- The grip by which a user turns a clamp nut on a steam steriliser's lid, without tools.
- Torque: up to 4 N m, either way. The clamping force itself doesn't pass through the grip.
- Nut body: 304, 26 mm in diameter, its top 33 mm above the lid's seat. Two opposite flutes, 6.2 mm wide with round bottoms, run from 10 mm above the seat to the top. Their round bottoms are centred on the body's skin, 13 mm from the axis.
- The M12 bolt comes through the nut and ends 42 mm above the seat when the nut is tight.
- Room: from 10 mm above the seat upward, a circle of 45 mm radius about the bolt is free.
- Bare hands hold it; steam and ethanol reach it. The vessel works at up to 134 °C.
- 3,600 a year, six to a machine.

Fingers need width more than strength here. I make the loop 78 mm wide over its silicone tube, or 68 mm between centres, so 4 N m takes 4000 / 68 = 59 N on each side. It turns inside the free circle with 6 mm to spare.

It is bent from 6 mm 304 wire, which fits the flutes and welds to a body of the same steel. The wire is most stressed where it leaves the body, about 35 mm from the finger: 59 × 35 / 21 = 98 MPa, under half of 304's yield of 205.

Each leg stands straight in its flute for 8 mm, which gives a length to weld. It then bends 60° outward, clear of the body's top edge, and rises into a bow of 17.5 mm radius. A straight bar joins the bows. Its underside, tube included, is 58 mm above the seat, so the bolt's end stays 16 mm below it. Round wire and round bows leave no edge against the hand.

A loop of bare wire is too hot for bare hands just after a cycle. With the nut still at 100 °C in a room at 25 °C, I reckon that about half of the difference is left where the fingers press, so some 60 °C; bare metal that is held should stay under 55 °C. So the bows and the bar wear a silicone tube of 6 mm bore and 2 mm wall. It is 129 mm long and reaches 2 mm below each bow. Its wall takes off another 4 °C or so, and silicone gives up its heat so slowly that a hand can hold it at 60 °C for a minute. It stands the steam and the ethanol too. The tube is slid on before the legs are welded and kept cool with a wet cloth meanwhile. The knees stay bare, and hot.

The part in OpenSCAD (millimetres):

```openscad
// Nut loop.

$fn = 96;

BARREL_D = 26;
LOOP_WIRE = 6;
LOOP_FOOT = 10;
LOOP_R = 17.5;

LEG = 8;
KNEE_R = 9;
KNEE_ANGLE = 60;
RISE = 9;
STEP = 2.5;  // degrees between rings along the bends

TUBE_WALL = 2;  // silicone, keeps the hot wire off the fingers
TUBE_OVER = 2;  // how far it reaches below each bow

d = LOOP_WIRE;

function polar(r, a) = r * [cos(a), sin(a)];

// A station on the path: [x, z, heading]
function station(p, heading) = [p.x, p.y, heading];

// Half of the loop, from the foot to the end of the bow
function half_path() =
    let (
        knee_c = [BARREL_D / 2 + KNEE_R, LOOP_FOOT + LEG],
        knee_end = knee_c + polar(KNEE_R, 180 - KNEE_ANGLE),
        rise_end = knee_end + polar(RISE, 90 - KNEE_ANGLE),
        bow_c = rise_end + polar(LOOP_R, 180 - KNEE_ANGLE)
    )
    concat(
        [station([BARREL_D / 2, LOOP_FOOT], 90)],
        [for (a = [180 : -STEP : 180 - KNEE_ANGLE])
            station(knee_c + polar(KNEE_R, a), a - 90)],
        [for (a = [-KNEE_ANGLE : STEP : 90])
            station(bow_c + polar(LOOP_R, a), a + 90)]
    );

function loop_path() =
    let (half = half_path(), n = len(half))
    concat(
        half,
        [for (i = [n - 1 : -1 : 0]) [-half[i][0], half[i][1], -half[i][2]]]
    );

// A station moved along its own heading
function moved(s, l) = station([s[0], s[1]] + polar(l, s[2]), s[2]);

// The bows and the bar, and a little beyond at each end
function tube_path() =
    let (
        path = loop_path(),
        first = KNEE_ANGLE / STEP + 2,  // after the foot and the knee
        last = len(path) - 1 - first
    )
    concat(
        [moved(path[first], -TUBE_OVER)],
        [for (i = [first : last]) path[i]],
        [moved(path[last], TUBE_OVER)]
    );

// Round wire swept along a path in the XZ plane
module wire(path, r) {
    n = $fn;
    last = len(path) - 1;
    points = [
        for (s = path, j = [0 : n - 1])
            let (t = 360 * j / n)
            [s[0] - r * cos(t) * sin(s[2]),
             r * sin(t),
             s[1] + r * cos(t) * cos(s[2])]
    ];
    sides = [
        for (i = [0 : last - 1], j = [0 : n - 1])
            let (k = (j + 1) % n)
            [i * n + j, i * n + k, (i + 1) * n + k, (i + 1) * n + j]
    ];
    caps = [
        [for (j = [n - 1 : -1 : 0]) j],
        [for (j = [0 : n - 1]) last * n + j]
    ];
    polyhedron(points = points, faces = concat(sides, caps), convexity = 6);
}

// The silicone tube, drawn solid: the wire fills its bore
wire(tube_path(), d / 2 + TUBE_WALL);

wire(loop_path(), d / 2);
```
